Background: a coil spring presses a truck's drive wheel to the floor. The bracket is what the spring pushes up against, and it stands out from the chassis's rear wall.

From the spring's vertical axis:

1. The wall's face is 75 mm behind.
2. A spring cup of 84 mm diameter sits against the underside.
3. An M16 guide rod rises through the middle. It moves up and down with the drive and less than 1 mm sideways.
4. A nut on the rod, with a flange of 34.5 mm, must land on top when the wheel drops.
5. The spring pushes with 3.9 kN at rest. When its buffer closes on a bump, the total may reach 8 kN.
6. The drive motor turns about an axis 120 mm to the left and 140 mm ahead, and sweeps a radius of 111 mm.

200 a year; painted steel chassis, indoors.

This is a cantilever of 75 mm with 8 kN on it, or 600 N m at the wall. A plate 100 wide and 20 thick sees 600,000 / 6,667 = 90 MPa there. That leaves a good margin in S355 for a load that repeats with every joint in the floor, and it needs no gussets.

The plate is laser-cut and welded to the wall along its 100 mm edge. It runs 48 mm forward of the axis, just past the cup. Its front corners have a 30 mm radius, which leaves 17 mm to the motor's sweep.

The hole is 20 mm. This gives the rod 2 mm all round for its sideways movement, and leaves the drop nut's flange a seat 7 mm wide.

CAD program (FreeCAD, mm):

```python
"""Spring bracket."""

import FreeCAD as App
import Part
from FreeCAD import Vector

WALL_Y = 460
LUG_T = 20
SPRING_Y = 385
GUIDE_HOLE = 20

plate = Part.makeBox(100, WALL_Y - SPRING_Y + 48, LUG_T, Vector(-50, -48, 0))
corners = [e for e in plate.Edges
           if e.CenterOfMass.y < -47.9 and abs(e.CenterOfMass.x) > 49.9]
plate = plate.makeFillet(30, corners)

hole = Part.makeCylinder(GUIDE_HOLE / 2, LUG_T)

result = plate.cut(hole)
Part.show(result)
```
